Grippers of up to 30 kg are bolted under a gantry's upright ram, and this part joins the two. The ram's end is 96 mm square. From its centre it has 6 mm dowels at (-37, -35) and (37, 35) mm, standing out 10 mm, and M8 threads at (-37, 35) and (37, -35). Blocks 40 mm thick on its left and right end flush with it and have M8 threads at (±68, ±38). The grippers need six M8 threads in three columns and two rows over 190 x 126 mm, two 8 mm dowel holes at (±95, 0) and a 40 mm centring bore that also passes hoses. Acceleration raises the pull to 465 N. Tools are changed by hand, and the flange must return to the same place after removal. 150 a year.

The gripper's pattern sets the outline: 210 x 150 mm leaves 10 mm or more from each thread's centre to the edge. At 20 mm thick, the plate gives M8 threads two and a half diameters and hides the mounting screws' heads, which sink 9 mm so that the gripper lies flat.

Position comes from the ram alone. One dowel enters a reamed hole; the other enters a short slot that points at it, so it stops rotation without fighting the distance between the dowels. Two screws clamp the plate to the ram, and four more in the side blocks spread the gripper's moment over a wider base.

The bore goes right through and is bored to size for the gripper's spigot. Upright corners have a 1 mm radius for the hands that change tools.

The flange is milled from 6061-T6 and anodised.

The part in CadQuery (millimetres):

```python
"""Tool flange."""

import math
import cadquery as cq

M8_CLEAR, M8_COUNTERBORE = 9, 14
LEAD_IN = 0.5
DOWEL_D = 6
DOWEL_SLOT_PLAY, DOWEL_SLOT_TRAVEL = 0.02, 2  # 6 F8 wide

RAM_SIDE = 96
FOOT_CLEAT_T = 40
RAM_END_X, RAM_END_Y = 37, 35  # the flange's dowels and two of its screws, in the solid corners
FLANGE_W, FLANGE_D, FLANGE_T, FLANGE_BORE, FLANGE_SCREW_Y, TOOL_HOLES_X, TOOL_HOLES_Y = 210, 150, 20, 40, 38, 190, 126
FLANGE_CORNER_R = 1  # for the hand that changes the tool
FOOT_CLEAT_X = (RAM_SIDE + FOOT_CLEAT_T) / 2
SCREW_SINK = 9
DOWEL_DEPTH = 11
TOOL_SCREW_D = 8
TOOL_DOWEL_D, TOOL_DOWEL_DEPTH = 8, 12

flange = (
    cq.Workplane("XY")
    .box(FLANGE_W, FLANGE_D, FLANGE_T, centered=(True, True, False))
    .edges("|Z")
    .fillet(FLANGE_CORNER_R)
)

# From below, where the workplane's y points to -Y
flange = (
    flange.faces("<Z")
    .workplane(origin=(0, 0, 0))
    .cskHole(FLANGE_BORE, FLANGE_BORE + 2 * LEAD_IN, 90, FLANGE_T)  # centres the tool and passes its hoses
    # cleat screws
    .rarray(2 * FOOT_CLEAT_X, 2 * FLANGE_SCREW_Y, 2, 2)
    .cboreHole(M8_CLEAR, M8_COUNTERBORE, SCREW_SINK)
    # ram screws
    .pushPoints([(-RAM_END_X, -RAM_END_Y), (RAM_END_X, RAM_END_Y)])
    .cboreHole(M8_CLEAR, M8_COUNTERBORE, SCREW_SINK)
    # tool screws
    .rarray(TOOL_HOLES_X / 2, TOOL_HOLES_Y, 3, 2)
    .hole(TOOL_SCREW_D)
    # tool dowels
    .pushPoints([(-TOOL_HOLES_X / 2, 0), (TOOL_HOLES_X / 2, 0)])
    .cskHole(TOOL_DOWEL_D, TOOL_DOWEL_D + 2 * LEAD_IN, 90, TOOL_DOWEL_DEPTH)
)

# The seats for a pair of dowels: a reamed hole locates, and a slot that points at it only stops turning.
slot_w = DOWEL_D + DOWEL_SLOT_PLAY
slot_angle = math.degrees(math.atan2(RAM_END_Y, RAM_END_X))
flange = (
    flange.faces(">Z")
    .workplane(origin=(0, 0, FLANGE_T))
    .pushPoints([(-RAM_END_X, -RAM_END_Y)])
    .cskHole(DOWEL_D, DOWEL_D + 2 * LEAD_IN, 90, DOWEL_DEPTH)
    .pushPoints([(RAM_END_X, RAM_END_Y)])
    .slot2D(DOWEL_SLOT_TRAVEL + slot_w, slot_w, slot_angle)
    .cutBlind(-DOWEL_DEPTH)
)
slot_mouth = cq.selectors.BoxSelector(
    (RAM_END_X - DOWEL_D, RAM_END_Y - DOWEL_D, FLANGE_T - 0.1),
    (RAM_END_X + DOWEL_D, RAM_END_Y + DOWEL_D, FLANGE_T + 0.1),
)
flange = flange.edges(slot_mouth).chamfer(LEAD_IN)

result = flange
```
